- Aims a small distance sensor at the floor ahead of an indoor robot, so that it sees stairs in time.
- It stands on a level steel plate with two M3 threads, 12 mm apart across the view. The origin is midway between them, on the plate.
- The sensor's lens axis leaves its rear face 29 mm ahead of the origin and 31 mm above the plate, and points forward and 30 degrees down.
- Sensor: 6 g, 14 mm wide, 28 mm long, 7 mm thick. Two M3 threads in its back lie 10 and 19 mm below the lens axis. An 8 × 4 mm socket is right behind the lens and needs a plug.
- A camera's rear corner is 9 mm from the centre line, on the left or the right, and 12 mm ahead of the origin. From there its side runs forward, 10 degrees away from the centre line.
- The lens is 490 mm above the floor; aim should hold within a degree.
- Two a robot, 4,000 a year.

Aim is what matters here. From 490 mm up, at 30 degrees down, one degree moves the spot on the floor by about 34 mm. A single folded piece has no joint to slip, so I laser cut it from 1.5 mm mild steel, bend it once and zinc plate it.

The leg leans forward, 60 degrees from the plate, which sets the sensor's face square to its beam. The angle between foot and leg is therefore an open 120 degrees, and a screwdriver gets at the screws behind the leg.

The leg is 14 mm wide, like the sensor, and fits beside the camera on either side; one symmetrical shape serves both. The foot widens to 23 mm for its two screws, but only behind the camera. The leg ends 5 mm short of the lens axis, which leaves the socket free for its plug. All four holes are 3.4 mm. In the foot that is too loose for the aim: on M3 screws 12 mm apart, it can turn by 0.4 / 12, or 1.9 degrees, to either side before they are tight, which moves the spot 28 mm sideways. So the screws themselves set it. The fitter runs both down lightly, pulls the bracket straight back until both holes bear on their screws, and tightens the left one first, as seen from behind. Its turning head presses the right hole against the other screw, so the bracket can't swing. What remains is the difference between the two holes and their screws, about 0.1 mm, and 0.1 / 12 is 0.5 degrees.

CAD program (CadQuery, mm):

```python
"""Floor bracket. Aims a stair sensor at the floor.

The origin here lies under the bend, 11 mm ahead of the brief's, which is midway between the foot's holes. Forward is -y.
"""

import math

import cadquery as cq

CLEAR = {3: 3.4, 4: 4.5, 5: 5.5, 6: 6.6, 8: 8.5, 10: 10.5, 12: 12.5}
THIN = 1.5
LOOK_DOWN = 30
LOOK_H = 35
LOOK_W = 14
LOOK_TOP = 5
LOOK_SCREWS = [(0, -10), (0, -19)]


def pair(x, y):
    return [(x, y), (-x, y)]


LOOK_HOLES = pair(6, 11)


def look_seat(along=LOOK_H):
    """A place in the middle of the floor bracket's leaning leg, with z along the sensor's beam."""
    return cq.Location((0, 0, THIN / 2), (90 + LOOK_DOWN, 0, 0)) * cq.Location((0, along, 0))


x, y = LOOK_HOLES[0]
lean = math.radians(LOOK_DOWN)
_, tip_y, tip_z = look_seat(LOOK_H - LOOK_TOP).toTuple()[0]
dy, dz = THIN / 2 * math.cos(lean), THIN / 2 * math.sin(lean)
mitre = THIN / 2 * math.tan((math.pi / 2 - lean) / 2)

# The sheet, bent at an inner radius of one thickness
sheet = (
    cq.Workplane("YZ", origin=(-LOOK_W / 2, 0, 0))
    .polyline([
        (y, 0),
        (-mitre, 0),
        (tip_y - dy, tip_z - dz),
        (tip_y + dy, tip_z + dz),
        (mitre, THIN),
        (y, THIN),
    ])
    .close()
    .extrude(LOOK_W)
    .edges(cq.selectors.NearestToPointSelector((0, mitre, THIN)))
    .fillet(THIN)
    .edges(cq.selectors.NearestToPointSelector((0, -mitre, 0)))
    .fillet(2 * THIN)
)

foot = (
    cq.Workplane("XY", origin=(0, y, 0))
    .box(2 * x + 11, 10, THIN, centered=(True, True, False))
    .edges("|Z")
    .fillet(2)
)

# pulled back against both screws while they are tightened, which squares the aim
foot_holes = cq.Workplane("XY").pushPoints(LOOK_HOLES).circle(CLEAR[3] / 2).extrude(THIN)
look_holes = (
    cq.Workplane(cq.Plane(look_seat()))
    .pushPoints(LOOK_SCREWS)
    .circle(CLEAR[3] / 2)
    .extrude(THIN, both=True)
)

result = sheet.union(foot).cut(foot_holes).cut(look_holes)
```
